- Leads the current of one 10 kV phase from a switch contact up to a fuse.
- Datum: the axis of the lower of two post insulators. The upper one is 370 mm above it. The bar's back lies on both heads, which have M12 threads.
- In front, the switch's contact block shares the lower bolt. A 5 mm dowel, 18 above that bolt, keeps block and bar from turning.
- The fuse's clip shares the upper bolt.
- An earthing contact sits on the back, held by an M12 bolt 95 above the datum. Its two lips grip the bar's edges, 40.3 apart and 4 deep.
- Carries 36 A steadily, and 12.5 kA for one second in a fault.
- Bare at 10 kV, 75 kV impulse; the next phase's axis is 220 away.
- Indoors, dry to damp. Three phases in 40 units: 120 a year.

The fault decides the section, since 36 A in 197 mm² is only 0.2 A/mm². Flat aluminium of 40 x 5 carries the 12.5 kA at 64 A/mm². Beside a 13.5 hole, 129 mm² are left and the density is 97. In one second that warms the metal by about 97² x 0.037 / 2.43 = 143 K, with the resistivity at the mean temperature, and only over the hole's short length.

The width of 40 fits between the earthing contact's lips with 0.3 mm of play, so they stop that contact from turning on its single bolt. Ordinary extruded bar may be 0.4 mm too wide, though, and would then miss the gap by 0.1 mm, so the bar is ordered no wider than 40.2. That leaves at least 0.1 mm of play. The thickness of 5 is more than the lips' depth, so they don't stand out at the front.

The bar is bought with edges rounded to 2 mm, because sharp ones would raise the electric field. It is sawn to 410, which leaves 20 beyond each end bolt. Three bolt holes and the dowel's hole are drilled. The aluminium stays bare, so its joints must be brushed and greased before they are bolted.

The part in CadQuery (millimetres):

```python
"""Fuse bar. z = 0 is its lower end, 20 below the lower insulator's axis."""

import cadquery as cq

CLEAR = {4: 4.5, 6: 6.6, 8: 9, 10: 11, 12: 13.5, 16: 17.5}
HV_BAR_W = 40  # ordered no wider than 40.2, to go between the earthing contact's lips
HV_BAR_T = 5
HV_BAR_EDGE = 2
CONTACT_POST = 1130
FUSE_POST = 1500
DOWEL = (5, 24)
DOWEL_Z = 18
EARTH_SHAFT_Z = 1270
EARTH_JAW_BOLT = -45


def hv_bar(zs, bolts):
    """Flat bar with round edges, its back on y = 0."""
    return (
        cq.Workplane("XY", origin=(0, 0, zs[0]))
        .box(HV_BAR_W, HV_BAR_T, zs[1] - zs[0], centered=(True, False, False))
        .edges("|Z")
        .fillet(HV_BAR_EDGE)
        .copyWorkplane(cq.Workplane("XZ"))
        .pushPoints([(0, z) for z in bolts])
        .hole(CLEAR[12])
    )


result = (
    hv_bar(
        (0, FUSE_POST - CONTACT_POST + 40),
        [z - CONTACT_POST + 20 for z in (CONTACT_POST, EARTH_SHAFT_Z + EARTH_JAW_BOLT, FUSE_POST)],
    )
    .copyWorkplane(cq.Workplane("XZ"))
    .pushPoints([(0, 20 + DOWEL_Z)])
    .hole(DOWEL[0])
)
```
